This upright shaft takes the torque of a toy's gearbox down to a bevel gear. Measured from its lower end:
- 0 to 4.4 mm: bevel gear with a blind 1.95 mm bore, pressed on against the bore's floor.
- 4.6 to 15.7 mm: passes through a swivelling plastic carrier with a 2.2 mm bore, and turns in it.
- 16.6 to 20.7 mm: spur gear, 1.95 mm bore, pressed on from above; its lower face must stop at 16.6 mm.
- 21.4 to 25.0 mm: plastic bearing, 2.2 mm bore. The end must stand slightly proud of it, to be backed while the bevel gear is pressed on.
- Room between carrier and spur gear: 5.9 mm across.

It runs at 150 rpm with 15 mN m, and 60 mN m when the motor stalls. Household dust, greased bearings. 100,000 a year.

Stalled torque settles the diameter: at 2 mm, 16 x 60/(π x 2³) = 38 MPa in shear, which soft steel carries easily. Two millimetres also suits the 2.2 mm bearings.

The spur gear needs a stop at 16.6 mm. A collar of 3.2 mm, 0.6 mm thick, gives it, and leaves 0.3 mm to the carrier. Turning that from 3.2 mm bar would cut away most of the metal. The collar holds only about 3 mm³ more than the plain shaft, or 1 mm of 2 mm wire, so a header gathers it in a blow, and at this volume that is the cheap way.

Both gear seats are then knurled up to 2.15 mm across, so that the plastic hubs can't slip, and the shaft is nickel-plated. The lower knurl must stay under 2.2 mm even when plated, as the carrier goes on over it before the bevel gear. The program leaves the knurls out. The shaft is 25.2 mm long, which puts its top 0.2 mm above the bearing. Chamfers of 0.2 mm lead it into the bores.

The part in CadQuery (millimetres):

```python
"""Output shaft."""

import cadquery as cq

SHAFT_D = 2
COLLAR_D = 3.2
COLLAR_T = 0.6
WHEEL_D = 26
AXLE_Z = WHEEL_D / 2
BEVEL_FRONT = 3.6
BOSS_TOP = 41.6
OUTPUT_HUB_Z = (33.2, 37.3)

EDGE = 0.2

OUTPUT_SHAFT_Z = AXLE_Z + BEVEL_FRONT
OUTPUT_SHAFT_L = BOSS_TOP + 0.2 - OUTPUT_SHAFT_Z
OUTPUT_STOP = OUTPUT_HUB_Z[0] - OUTPUT_SHAFT_Z

result = (
    cq.Workplane("XY")
    .circle(SHAFT_D / 2)
    .extrude(OUTPUT_SHAFT_L)
    .faces("<Z or >Z")
    .edges()
    .chamfer(EDGE)
    .union(
        cq.Workplane("XY")
        .workplane(offset=OUTPUT_STOP - COLLAR_T)
        .circle(COLLAR_D / 2)
        .extrude(COLLAR_T)
    )
)
```
